A sheet-metal tank, open at the top, gets a bolted lid on a rubber gasket. This part forms the seat for the lid along one side; 2,400 are needed a year.

Requirements, measured from the tank's outer skin and from the gasket face:

- The tank side is 3 mm stainless sheet, and its top edge lies 6 mm below the gasket face.
- Four M8 studs are welded on in a row 9 mm inward of the skin, at 71.3 and 214 mm either side of the middle. Each pulls with 1.3 kN from the gasket alone.
- The gasket band runs from 6 to 12 mm inward of the skin and needs a flat face. Round each stud it widens to an eye 26 mm across with a 15 mm hole. The eye's inner half keeps the gas from the stud's hole in the lid, so it needs the flat face too, as far as 22 mm inward of the skin.
- Similar pieces along the tank's ends complete the frame, which measures 452 mm along this side. The outermost studs are shared with them.
- The joint must be weldable gas-tight and must stand outdoor weather.

The seat needs a flat face inward and a long overlap with the tank side, which is an angle. I fold it from 3 mm stainless 304, so it welds to the tank as like to like. Both legs are 25 mm.

The upright leg lies outside the skin and laps the tank side by 25 - 6 = 19 mm. The flat leg turns inward over the sheet's edge. With a 3 mm inside radius the bend ends 3 mm inward of the skin, so the gasket band from 6 mm on lies wholly on the flat. The flat ends 25 - 3 = 22 mm inward of the skin, just where the gasket's eyes end, so this leg can't be shorter.

The ends are mitred at 45°, so the frame's corner is one flat face with a single seam to weld. The shared corner studs stand on that seam and hold both pieces. The outer corners are rounded to 4 mm.

The part in build123d (millimetres):

```python
"""Side rim, built upside down: the gasket face is z = 0, and the upright leg points to +z.

y counts inward from the upright leg's outer face, which lies 3 outside the tank's skin.
"""

import math
from build123d import *

ZERO = Vector(0, 0)


def polar(radius, angle):
    return Vector(radius, 0).rotate(Axis.Z, angle)


def heading(v):
    return math.degrees(math.atan2(v.Y, v.X))


TANK_Y = 223
WALL = 3
RIM = 25
RIM_BEND = 3
RIM_CORNER = 4
RIM_Y = TANK_Y + WALL


def outline(*points, plane=Plane.XY):
    """A polygon; a third number rounds that corner."""
    with BuildSketch() as sketch:
        with BuildLine():
            Polyline(*[tuple(p)[:2] for p in points], close=True)
        make_face()
        for p in points:
            if isinstance(p, tuple) and len(p) == 3:
                fillet(sketch.vertices().sort_by_distance(p[:2])[0], p[2])
    face = sketch.face()
    return plane * (face if face.normal_at().Z > 0 else -face)


def panel(wide, high, corner, at=ZERO, plane=Plane.XY):
    with BuildSketch(plane) as sketch:
        with Locations(at):
            RectangleRounded(wide, high, corner)
    return sketch.sketch


def folded(points, t, inside, plane=Plane.XY):
    """The section of a bent strip: points run along one face, and the metal lies to their left."""
    points = [Vector(p) for p in points]
    ways = [heading(b - a) for a, b in zip(points, points[1:])]
    near, far = [points[0]], [points[0] + polar(t, ways[0] + 90)]
    for p, before, after in zip(points[1:], ways, ways[1:]):
        bend = (after - before + 180) % 360 - 180
        q = p + polar(t / math.cos(math.radians(bend / 2)), before + bend / 2 + 90)
        near.append((p.X, p.Y, inside + t * (bend > 0)))
        far.append((q.X, q.Y, inside + t * (bend < 0)))
    return outline(*near, points[-1], points[-1] + polar(t, ways[-1] + 90), *far[::-1], plane=plane)


def rim_section():
    return folded([(0, RIM), (0, 0), (RIM, 0)], WALL, RIM_BEND, Plane.YZ)


half = RIM_Y

with BuildPart() as part:
    extrude(rim_section(), half, both=True)
    extrude(outline((-half, 0), (half, 0), (0, half)), RIM + 1, both=True, mode=Mode.INTERSECT)  # mitres
    extrude(panel(2 * half, 2 * half, RIM_CORNER, Vector(0, half)), RIM + 1, both=True, mode=Mode.INTERSECT)

result = part.part
```
